The upper half of a toy remote that looks like a cobweb, for children from three years. Coordinates: z from the seam, y toward the aerial.

- The back's rim has rounded corners at (0, 44), (±31.5, 27.5), (±38, -6), (±20, -29.5) and (0, -36.5), joined by edges that sag slightly inward.
- Four 2.3 x 8 mm screws come from below at (±24, 17) and (±17.5, -21). Their seats in the back meet this part at z = -5, and 6.6 mm of screw goes on upward. Each seat is the floor of a socket 5 mm across and 0.8 mm deep, which lines up the two halves.
- Two shaped keys: a fly, 9.8 x 14 mm, at (0, 22), and a spider, about 21 x 21 mm, at (0, -3). Their flanges top out at z = 3.6, and they move down 0.25 mm. The fly key's crown is at z = 9.4, the spider key's at 9.8.
- A 0.7 mm aerial wire leaves at (0, 44), on the seam.
- Expect drops and sticky hands.
- 100,000 a year.

It is a drop-prone cover with fine relief, so it is moulded in ABS with a wall of 1.5 mm. From the back's outline it domes up 7.5 mm, which leaves the keys standing out for a thumb.

The web is part of the moulding: threads about 0.9 mm wide and 0.5 mm proud, with short spoke ends past every corner except the aerial's. On the steep flank the outer ring gets a flat crest, so that it fills.

Each key slides in a hole of its own shape with about 0.3 mm all round. A guide wall round the hole keeps the key straight. It ends 0.4 mm above the key's flange, so it can never hold a key down, and its mouth is stepped wider so the key finds its way in.

Four bosses hang from the dome to z = -5, with pilot holes of 1.9 mm for the screws. Half a notch at the seam lets the aerial out.

The part in build123d (millimetres):

```python
"""Remote front. Here z counts from the underside of the back, so the seam is at z = 17."""

import math
from bisect import bisect
from functools import cache
from itertools import accumulate
from build123d import *

WALL = 1.5
THIN = 1.2
RIB_DRAFT = 0.5
SKIN_DRAFT = 2
LEAD_IN = 0.3
SIDES = (1, -1)
PILOT_D = 1.8
BOSS_D = 4.8


def polar(start, length, angle):
    return start[0] + length * math.cos(math.radians(angle)), start[1] + length * math.sin(math.radians(angle))


WEB_POINTS, WEB_SAG, WEB_R = ((0, 44), (31.5, 27.5), (38, -6), (20, -29.5), (0, -36.5)), (2, 2.3, 0.6, 0.3), 34
WEB_RINGS, WEB_THREAD_W, WEB_THREAD_H = (0.37, 0.55, 0.73, 0.91), 0.9, 0.5
WEB_RIM_H = 4.7  # the outer ring lies on the steep flank, and its crest is flat so that it fills
WEB_TIP_L, WEB_TIP_W, WEB_TIP_H, FLY_HOOD = 1.2, 1.3, 2, (0, 4, 4.6)  # the spokes' ends; x, y and radius of the thread over the fly's head
REMOTE_SEAM = 17
REMOTE_DOME = 7.5
REMOTE_SCREWS = [(s * x, y, 12) for x, y in ((24, 17), (17.5, -21)) for s in SIDES]
TX_Z = 15.4
TX_T = 1.2
KEY_Y = {"fly": 22, "spider": -3}
KEY_GAP = 0.25
KEY_FLANGE_T = 1
KEY_LIFT = 0.4
KEY_BODIES = {"fly": ((0, 5.4, 2.5, 0.8), (0, -2.3, 3.7, 0.9)), "spider": ((0, -3.8, 5.8, 1.3), (0, 5.8, 4.8, 1.2))}  # x, y, radius, rise
FLY_WINGS = [(-3.4, -4, 1.5), (3.4, -4, 1.5), (0, 1.6, 3)]
SPIDER_LIMBS = ((((3, 6.4), (7.4, 5.6), (9.6, 2.8)), 2.2), (((3, 4.2), (6.2, 2.9), (8, -0.4)), 2.6), (((3, 7.5), (4.2, 9), (4.6, 10.6)), 2))
SPIDER_GROOVE = ((4.6, 5.1), (6.8, 4.25), (8.5, 2))
TACT_H = 3
KEY_Z = TX_Z + TX_T + TACT_H
AERIAL_D = 0.7
AERIAL_Z = TX_Z + TX_T + AERIAL_D / 2


def slope(angle):
    return math.tan(math.radians(angle))


def post(x, y, d, z0, z1, draft=RIB_DRAFT, on=Plane.XY):
    """A boss, or the pin that cores a hole: d across at z0 and narrowing toward z1."""
    seat = Plane(on.from_local_coords((x, y, z0)), on.x_dir, on.z_dir * (z1 - z0))
    if not draft:
        return Solid.make_cylinder(d / 2, abs(z1 - z0), seat)
    return Solid.make_cone(d / 2, d / 2 - abs(z1 - z0) * slope(draft), abs(z1 - z0), seat)


def pilot(x, y, z0, z1, on=Plane.XY):
    """The hole that a tapping screw enters at z0."""
    return post(x, y, PILOT_D + 0.08, z0, z1, on=on)


def pad(x0, x1, y0, y1, z0, z1, draft=RIB_DRAFT, on=Plane.XY):
    """A rib, or the blade that cores a slot: at its full size at z0 and narrowing toward z1."""
    foot = Plane(on.from_local_coords(((x0 + x1) / 2, (y0 + y1) / 2, z0)), on.x_dir, on.z_dir * (z1 - z0))
    face = Face.make_rect(abs(x1 - x0), abs(y1 - y0), foot)
    return Solid.extrude_taper(face, foot.z_dir * abs(z1 - z0), draft) if draft else Solid.extrude(face, foot.z_dir * abs(z1 - z0))


def evenly(points, count):
    """So many even steps along a fine chain of points."""
    run = [0, *accumulate(math.dist(a, b) for a, b in zip(points, points[1:]))]
    spots = [(bisect(run, s := run[-1] * k / count) - 1, s) for k in range(1, count)]
    between = [tuple(a + (b - a) * (s - run[i]) / (run[i + 1] - run[i]) for a, b in zip(points[i], points[i + 1])) for i, s in spots]
    return [points[0], *between, points[-1]], run[-1] / count


def belt(circles, grow=0):
    """The outline of a belt round circles (x, y, r) that are listed anticlockwise."""
    pairs = list(zip(circles, circles[1:] + circles[:1]))
    normals = [math.degrees(math.atan2(b[1] - a[1], b[0] - a[0]) - math.acos((a[2] - b[2]) / math.dist(a[:2], b[:2]))) for a, b in pairs]
    edges = []
    for (a, b), here, then in zip(pairs, normals, normals[1:] + normals[:1]):
        edges.append(Edge.make_line(polar(a, a[2] + grow, here), polar(b, b[2] + grow, here)))
        edges.append(Edge.make_three_point_arc(*(polar(b, b[2] + grow, here + (then - here) % 360 * t) for t in (0, 0.5, 1))))
    return Face(Wire(edges))


def web_points():
    """Anticlockwise from the bottom."""
    return [*reversed(WEB_POINTS), *((-x, y) for x, y in WEB_POINTS[1:-1])]


def web(size, z=0, tip_r=1.5):
    """The cobweb's outline at a share of its full size."""
    points, sags = web_points(), [*reversed(WEB_SAG), *WEB_SAG]
    edges = []
    for a, b, sag in zip(points, points[1:] + points[:1], sags):
        a, b = Vector(*a) * size, Vector(*b) * size
        edges.append(Edge.make_three_point_arc(a, (a + b) / 2 + Vector(0, 0, 1).cross(b - a).normalized() * sag * size, b))
    face = Face(Wire(edges))
    return (face.fillet_2d(tip_r * size, face.vertices()) if tip_r else face).moved(Pos(Z=z))


def web_ring(size, z=REMOTE_SEAM):
    outer, inner = (web(size + s * WEB_THREAD_W / WEB_R / 2, z, tip_r=0).outer_wire() for s in SIDES)
    return Face(outer, [inner])


@cache
def remote_dome(wall=0):
    """The front as a solid; with a wall, the room in it, which reaches past the seam."""
    foot, r, top = REMOTE_SEAM - (wall > 0) * 0.5, WEB_R - wall, REMOTE_SEAM + REMOTE_DOME - wall
    fine = [(r * math.cos(t) ** 0.72 - 0.4 * math.sin(t) ** 0.72, foot + (top - foot) * math.sin(t) ** 0.72) for t in ((k / 100) ** 2 * 1.5 for k in range(101))]
    return Solid.make_loft([web(radius / WEB_R, z).outer_wire() for radius, z in evenly(fine, 20)[0]])


@cache
def key_outline(name, grow=0):
    """About the key's own origin, which is then put at (0, KEY_Y)."""
    with BuildSketch() as outline:
        for x, y, r, _ in KEY_BODIES[name]:
            with Locations((x, y)):
                Circle(r + grow)
        if name == "fly":
            add(belt(FLY_WINGS, grow))
        else:
            for points, width in (*SPIDER_LIMBS, (SPIDER_GROOVE, 2)):
                for s in SIDES:
                    SlotArc(Edge.make_three_point_arc(*((s * x, y) for x, y in points)), width + 2 * grow)
    return Face(outline.face().outer_wire())


def key_holes():
    """Each is stepped open at its foot, to find its key."""
    steps = (KEY_GAP + 0.06, 7), (KEY_GAP + 0.06 + LEAD_IN, KEY_FLANGE_T + KEY_LIFT + 0.5)
    return [Solid.extrude_taper(key_outline(name, grow).moved(Pos(0, y, KEY_Z)), (0, 0, high), RIB_DRAFT) for name, y in KEY_Y.items() for grow, high in steps]


def web_tips():
    """The spokes stand out past the corners, except at the aerial."""
    tips = []
    for x, y in web_points():
        if (x, y) != WEB_POINTS[0]:
            with BuildPart() as tip:
                with BuildSketch(Plane.XY.offset(REMOTE_SEAM)):
                    with Locations(polar((x, y), WEB_TIP_L - 1.4, way := math.degrees(math.atan2(y, x)))):
                        SlotOverall(2.8, WEB_TIP_W, rotation=way)
                extrude(amount=WEB_TIP_H, taper=SKIN_DRAFT)
                fillet(tip.edges().group_by(Axis.Z)[-1], 0.4)
            tips.append(tip.part)
    return tips


def aerial_notch():
    return post(0, AERIAL_Z, AERIAL_D + 0.5, -WEB_POINTS[0][1] + 5, -WEB_POINTS[0][1] - 2, 0, Plane.XZ)


with BuildPart() as threads:
    extrude(web_ring(WEB_RINGS[-1]), WEB_RIM_H, (0, 0, 1))
    with BuildSketch(Plane.XY.offset(REMOTE_SEAM)):
        add([web_ring(size, 0) for size in WEB_RINGS[:-1]])
        for x, y in web_points():
            with Locations((0.62 * x, 0.62 * y)):
                Rectangle(0.8 * math.hypot(x, y), WEB_THREAD_W + 0.1, rotation=math.degrees(math.atan2(y, x)))
        with Locations((FLY_HOOD[0], KEY_Y["fly"] + FLY_HOOD[1])):
            Circle(FLY_HOOD[2] + WEB_THREAD_W)
            Circle(FLY_HOOD[2], mode=Mode.SUBTRACT)
    extrude(amount=REMOTE_DOME + 2)
    add(remote_dome(-WEB_THREAD_H), mode=Mode.INTERSECT)
with BuildPart() as fittings:
    add([post(x, y, BOSS_D + 0.2, REMOTE_SEAM + REMOTE_DOME, z) for x, y, z in REMOTE_SCREWS])
    for name, y in KEY_Y.items():  # guides that end clear of the flanges, so that no key is held down
        add(Solid.extrude_taper(key_outline(name, KEY_GAP + THIN).moved(Pos(0, y, KEY_Z + KEY_FLANGE_T + KEY_LIFT + 6)), (0, 0, -6), RIB_DRAFT))
    add(remote_dome(WALL / 2) + pad(-WEB_R, WEB_R, -WEB_R, WEB_R, 0, REMOTE_SEAM, 0), mode=Mode.INTERSECT)
with BuildPart() as front:
    add([remote_dome(), threads.part, *web_tips()])
    add(remote_dome(WALL), mode=Mode.SUBTRACT)
    add(fittings.part)
    add([pilot(x, y, z, REMOTE_SEAM + 3.2) for x, y, z in REMOTE_SCREWS], mode=Mode.SUBTRACT)
    add([*key_holes(), aerial_notch()], mode=Mode.SUBTRACT)

result = front.part
```
